Design the arm that joins a micro servo to a model aircraft's wire pushrod. It fits a 15-tooth spline, 3.9 mm over the tips and 3.4 mm at the roots, which ends 2.6 mm above the horn's underside. A 1.7 mm screw with a head 3.0 mm across and 0.55 mm high holds it down. The servo's fixed collar, 5.6 mm across, ends 0.2 mm below that underside, and its flat top lies 0.6 mm below. The pushrod normally acts 7 mm from the axis, with up to 10 N at stall; modellers want to choose its direction and radius themselves. The horn swings 90° each way, outdoors and in damp air. Total height including the screw's head is limited to 4.5 mm. We sell 100,000 servos yearly, with one horn each.

I leave the pushrod's hole for the modeller to drill, so the horn should be tough and cut cleanly. Plain nylon does both, and moulding forms the spline directly.

Four blank arms, 17.6 mm tip to tip, let the user choose a direction. A hole at 7 mm keeps 1.8 mm from its centre to the tip. Each arm is 3.1 mm wide and 0.9 mm thick. At stall the bending moment beside the hub is 10 x (7 - 2.85) = 42 N mm, about 30 MPa. That is all I allow for damp nylon, so it needs a test. Radii of 0.5 mm blend the arms into the hub.

The arms sit at the top of the hub, 3.1 mm above the servo's flat top, which leaves room for the wire's end. The hub is 5.7 mm across, so about 0.9 mm surrounds the spline. The spline has 0.02 mm of play for a push fit, and 0.6 mm of nylon remains under the screw's head, in a shallow recess.

CAD program (build123d, mm):

```python
"""Horn."""

import math
from build123d import *

DRAFT = 0.6
LEAD_IN = 0.3
SPLINE_TEETH, SPLINE_D, SPLINE_ROOT, SPLINE_TOP, SPLINE_PLAY = 15, 3.9, 3.4, 25.1, 0.02  # the 15-tooth sub-micro servo spline, a push fit
HORN_SPAN = 17.6
ARM_WIDTH = 3.1
ARM_THICK = 0.9
ARM_EDGE_R = 0.3
ARM_ROOT_R = 0.5
HUB_D, HUB_BOTTOM, HORN_TOP = 5.7, 22.5, 25.9
HORN_SCREW_SEAT = 25.7
HORN_RECESS = 3.2
HORN_HOLE = 1.85
LEAN = math.tan(math.radians(DRAFT))
UP = (Align.CENTER, Align.CENTER, Align.MIN)


def polar(r, degrees):
    return r * math.cos(math.radians(degrees)), r * math.sin(math.radians(degrees))


def level(z):
    return Plane.XY.offset(z)


def serrations(grow=0.0):
    """The output spline's section."""
    step = 360 / SPLINE_TEETH
    tooth = ((SPLINE_ROOT, -0.4), (SPLINE_D, -0.1), (SPLINE_D, 0.1), (SPLINE_ROOT, 0.4))
    with BuildSketch() as section:
        Polygon(*[polar((d + grow) / 2, (k + part) * step) for k in range(SPLINE_TEETH) for d, part in tooth], align=None)
    return section.sketch


height = HORN_TOP - HUB_BOTTOM
with BuildPart() as horn:
    with BuildSketch(level(height - ARM_THICK)) as cross:
        SlotOverall(HORN_SPAN, ARM_WIDTH)
        SlotOverall(HORN_SPAN, ARM_WIDTH, rotation=90)
        Circle(HUB_D / 2)
        fillet([v for v in cross.vertices() if math.hypot(v.X, v.Y) < HUB_D], ARM_ROOT_R)
    extrude(amount=ARM_THICK)
    fillet(horn.edges().group_by(Axis.Z)[-1], ARM_EDGE_R)
    Cone(HUB_D / 2 - (height - ARM_THICK) * LEAN, HUB_D / 2, height - ARM_THICK, align=UP)
    extrude(serrations(SPLINE_PLAY), SPLINE_TOP - HUB_BOTTOM, mode=Mode.SUBTRACT)
    Cone(SPLINE_D / 2 + LEAD_IN / 2, SPLINE_ROOT / 2 - LEAD_IN / 2, 2 * LEAD_IN, align=UP, mode=Mode.SUBTRACT)
    with Locations((0, 0, height)):
        CounterBoreHole(HORN_HOLE / 2, HORN_RECESS / 2, HORN_TOP - HORN_SCREW_SEAT)

result = horn.part
```
